This plate closes the rear of a tube rack that slides into an instrument bay; 600 are needed a year. Heights are from the groove floor and sideways sizes from the centre line, seen from the front: it takes 8 x 1 mm rail tenons lying flat at ±31, 4.5 up, and upright at ±22.7, 14.5 up, and locates two decks by 2 mm pins at ±38, 130.5 and 110 up, while the rails' outer curves have a 23.5 mm radius centred at ±38.5, 27.5 up, and the upper deck's top is at 144.5. Outside, it must break a beam 3.5 mm behind its outer face, 65 up, in a 5 mm slot centred 2 right, stay clear of a wall 8.5 mm behind, and carry an 8 g tag on M3 screws 50 apart, centred 9 left, 41 up; the lane is 130 mm wide, its floor is 2 up, solvents splash the plate, and a carrying hand lifts 24 N under it.

The plate has to hold the frame square and trip a sensor without adding a piece. I use 1.5 mm 304, which stands the solvents, laser cut and folded once.

It is 127 mm wide and runs from 2.5 to 145 mm up, so it clears the lane's floor by 0.5 mm and just covers the deck. The lower corners have a 25 mm radius, 1.5 mm outside the rails' curves. Slots are 0.25 mm larger than the tenons each way.

The flag is cut on three sides and bent outward, leaving a 15 x 10 mm window. It is 7 mm high and stands out 6 mm: 2.5 mm past the beam and 2.5 mm short of the wall. Small round reliefs end the cuts at its root. The tag's M3 threads get three pitches in the sheet, enough for 8 g.

The carrying hand lifts 24 N under the lower edge, which could cut it if left as the laser leaves it. So the plate's whole outline is rounded by 0.3 mm on both sides, and all other edges are deburred, before the flag is folded. At the top the rounding starts 0.2 mm above the deck, which stays covered.

CAD program (FreeCAD, mm):

```python
"""Rear plate: x runs outward from its inner face, y to the left seen from the front, z up from the groove floor."""

import math
import FreeCAD as App
import Part
from FreeCAD import Vector

SHEET = 1  # thickness of the rails and their tenons
PLATE_T, PLATE_W, PLATE_H = 1.5, 127, 142.5
PLATE_Z = 2.5  # height of the plate's lower edge above the groove floor
PLATE_TOP_R, PLATE_FOOT_R = 3.5, 25
EDGE_R = 0.3  # rounds the outline on both faces, for the hand that carries the rack by the lower edge
TOP_Z = 144.5
GUIDE_Z = 118
TAB_Y = 38
PILOT_D, TOP_PILOT, GUIDE_PILOT = 2, 14, 8  # each tab is pinned to its plate for welding, this far under its deck
PERF_X = 3.5
PERF_Y = PERF_X * math.sin(math.radians(60))
RAIL_INSET = 1.5
SOLE_Z = PLATE_Z + RAIL_INSET
BEARER_Y = 7.5 * PERF_Y  # each rail's inner edge is folded up here, between two rows of holes in the perforated sheet that the tubes stand on
SOLE_MID, BEARER_MID = 31, 14.5  # places of the tenons across the sole and up the bearer
TENON_W, SLOT_PLAY = 8, 0.25
WINDOW_W, WINDOW_H, WINDOW_R, WINDOW_Z = 15, 10, 1.5, 64.5
FLAG_H = WINDOW_H - 2 * PLATE_T
FLAG_REACH, FLAG_R = 6, 1.5
TAG_Y = 9
TAG_Z = 41
TAG_CENTRES = 50
TAG_SCREW = 3


def tenons(play=0):
    """A rail's two tenons or, with play, their slots."""
    section = []
    for y, z, w, h in (
        (SOLE_MID, SOLE_Z + SHEET / 2, TENON_W + play, SHEET + play),
        (BEARER_Y, BEARER_MID, SHEET + play, TENON_W + play),
    ):
        section.append(Part.makeBox(PLATE_T, w, h, Vector(0, y - w / 2, z - h / 2)))
    return Part.makeCompound(section)


def hole(y, z, d):
    """A round hole through the plate."""
    return Part.makeCylinder(d / 2, PLATE_T, Vector(0, y, z), Vector(1, 0, 0))


def plate_outline():
    """An end plate with the rails' slots and the decks' pilot holes: y across the rack, z up from the groove floor."""
    outline = Part.makeBox(PLATE_T, PLATE_W, PLATE_H, Vector(0, -PLATE_W / 2, PLATE_Z))
    for z, r in ((PLATE_Z, PLATE_FOOT_R), (PLATE_Z + PLATE_H, PLATE_TOP_R)):
        corners = [e for e in outline.Edges
                   if abs(e.BoundBox.XLength - PLATE_T) < 0.01 and abs(e.CenterOfMass.z - z) < 0.01]
        outline = outline.makeFillet(r, corners)
    rim = [e for e in outline.Edges if e.BoundBox.XLength < 0.01]
    outline = outline.makeFillet(EDGE_R, rim)
    slots = tenons(SLOT_PLAY)
    cuts = slots.Solids + slots.mirror(Vector(0, 0, 0), Vector(0, 1, 0)).Solids
    for z in (TOP_Z - TOP_PILOT, GUIDE_Z - GUIDE_PILOT):
        for y in (-TAB_Y, TAB_Y):
            cuts.append(hole(y, z, PILOT_D))
    return outline.cut(cuts)


def rear_face():
    """The rear plate with its window, left being as seen from behind; the reliefs run on past the flag's root."""
    left, low, high = -WINDOW_W, WINDOW_Z - WINDOW_H / 2, WINDOW_Z + WINDOW_H / 2
    flag_low, flag_high = WINDOW_Z - FLAG_H / 2, WINDOW_Z + FLAG_H / 2
    r = WINDOW_R
    k = r * (1 - math.sqrt(0.5))

    def p(y, z):
        return Vector(0, y, z)

    window = Part.Wire([edge.toShape() for edge in (
        Part.LineSegment(p(left + r, low), p(0, low)),
        Part.Arc(p(0, low), p(PLATE_T / 2, low + PLATE_T / 2), p(0, flag_low)),
        Part.LineSegment(p(0, flag_low), p(0, flag_high)),
        Part.Arc(p(0, flag_high), p(PLATE_T / 2, high - PLATE_T / 2), p(0, high)),
        Part.LineSegment(p(0, high), p(left + r, high)),
        Part.Arc(p(left + r, high), p(left + k, high - k), p(left, high - r)),
        Part.LineSegment(p(left, high - r), p(left, low + r)),
        Part.Arc(p(left, low + r), p(left + k, low + k), p(left + r, low)),
    )])
    return plate_outline().cut(Part.Face(window).extrude(Vector(PLATE_T, 0, 0)))


plate = rear_face()
plate = plate.cut([hole(TAG_Y + side * TAG_CENTRES / 2, TAG_Z, TAG_SCREW) for side in (-1, 1)])

# The flag breaks the beam of the bay's fork sensor.
bend_x = 2 * PLATE_T
flag_end = PLATE_T + FLAG_REACH
flag_z = WINDOW_Z - FLAG_H / 2
c = math.sqrt(0.5)
outer_root = Vector(0, 0, flag_z)
outer_mid = Vector(bend_x - 2 * PLATE_T * c, -2 * PLATE_T * c, flag_z)
outer_bend = Vector(bend_x, -2 * PLATE_T, flag_z)
outer_end = Vector(flag_end, -2 * PLATE_T, flag_z)
inner_end = Vector(flag_end, -PLATE_T, flag_z)
inner_bend = Vector(bend_x, -PLATE_T, flag_z)
inner_mid = Vector(bend_x - PLATE_T * c, -PLATE_T * c, flag_z)
inner_root = Vector(PLATE_T, 0, flag_z)
profile = Part.Wire([edge.toShape() for edge in (
    Part.Arc(outer_root, outer_mid, outer_bend),
    Part.LineSegment(outer_bend, outer_end),
    Part.LineSegment(outer_end, inner_end),
    Part.LineSegment(inner_end, inner_bend),
    Part.Arc(inner_bend, inner_mid, inner_root),
    Part.LineSegment(inner_root, outer_root),
)])
flag = Part.Face(profile).extrude(Vector(0, 0, FLAG_H))
tips = [e for e in flag.Edges
        if abs(e.CenterOfMass.x - flag_end) < 0.01 and abs(e.Length - PLATE_T) < 0.01]
flag = flag.makeFillet(FLAG_R, tips)

result = plate.fuse(flag).removeSplitter()
Part.show(result)
```
